A 12 mm air cylinder pushes parts into a lathe chuck, and this piston drives its rod 5 mm each way at 2 to 6 bar. Depths run back from the rod's shoulder; sizes in mm.
- Rod: 5.94 at the shoulder; then a 4.64 pilot to 1.5, a 3.1 neck to 3 with an O-ring 3 x 1, and an M4 thread to 8.5.
- A bumper 8.5 across lies ahead of the shoulder plane.
- The cylinder's floor, at 9.5, is the rear stop. Air enters through a 5 mm hole in its middle.
- Drag is about 4 N, and 8 N after standing.
- Carried on it: a split magnet ring 11.5 x 8 x 3 for a switch, and a double-acting seal 8 x 12 x 1.5.
- 1,000 a year.

The awkward moment is the start at 2 bar. If the piston sat flat on the floor, air would reach only the 5 mm hole: 20 mm² x 0.2 = 4 N, less than the 8 N of drag after standing. A recess 9.5 mm across and 0.5 mm deep in the rear face spreads it over 71 mm², for 14 N.

The body is 11.88 mm across, turned from 6061 in two chuckings, the second for the recess in the rear face, and hard anodised. At the front a 4.7 mm counterbore, 3 mm deep, fits the rod's pilot and centres the piston, which a thread alone would not do. The same counterbore houses the O-ring round the neck, so air cannot leak along the thread. Six millimetres of M4 follow.

Magnet and seal sit in separate grooves with 8 mm roots. That leaves 1.65 mm of wall over the counterbore, where the magnet groove crosses it.

The part in build123d (millimetres):

```python
"""Pusher piston. Origin: the front face."""

from build123d import *

BREAK = 0.3  # small lead-in chamfer
EDGE = 0.2  # broken edge
SQUEEZE = 0.2  # of the O-rings, which all stand still
PACKING_PLAY = 0.4
GUIDE_D = 62
MAGNET_PLAY = 0.2
SMALL_PISTON_D, SMALL_PISTON_L = 11.88, 9.5
SMALL_RECESS, SMALL_RECESS_L = 9.5, 0.5  # lets the air under the seated piston
SMALL_MAGNET, SMALL_MAGNET_Z = (11.5, 8, 3), 1.3
SMALL_SEAL, SMALL_SEAL_Z = (8, 12, 1.5), 5.9
ROD_THREAD = 4
NECK_D = 3.1
NECK_L = 1.5
ROD_GASKET = (3, 1)
ROD_PILOT_L = 1.5  # centres the piston on the rod


def half_section(*outline):
    """The half section of a turned piece from its corners, as (diameter, z)."""
    with BuildSketch(Plane.XZ) as section:
        with BuildLine():
            Polyline([(d / 2, z) for d, z in outline], close=True)
        make_face()
    return section.sketch


def packing_gland(packing, z, inside=False):
    """A packing's groove as (root diameter, front, width)."""
    bore, outside, width = packing
    return outside if inside else bore, z, width + PACKING_PLAY


def outer_groove(d, z, width):
    revolve(half_section((d, -z), (GUIDE_D, -z), (GUIDE_D, -z - width), (d, -z - width)), Axis.Z, mode=Mode.SUBTRACT)


SMALL_MAGNET_GROOVE = (SMALL_MAGNET[1], SMALL_MAGNET_Z, SMALL_MAGNET[2] + MAGNET_PLAY)
SMALL_GLAND = packing_gland(SMALL_SEAL, SMALL_SEAL_Z)
NECK_SEAT, NECK_SEAT_L = NECK_D + 2 * ROD_GASKET[1] * (1 - SQUEEZE), ROD_PILOT_L + NECK_L

d, end = SMALL_PISTON_D, SMALL_PISTON_L
with BuildPart() as piston:
    revolve(half_section(
        (NECK_SEAT + 2 * EDGE, 0), (d - 2 * BREAK, 0), (d, -BREAK), (d, BREAK - end), (d - 2 * BREAK, -end),
        (SMALL_RECESS, -end), (SMALL_RECESS, SMALL_RECESS_L - end), (ROD_THREAD, SMALL_RECESS_L - end),
        (ROD_THREAD, -NECK_SEAT_L), (NECK_SEAT, -NECK_SEAT_L), (NECK_SEAT, -EDGE)), Axis.Z)
    outer_groove(*SMALL_MAGNET_GROOVE)
    outer_groove(*SMALL_GLAND)

result = piston.part
```
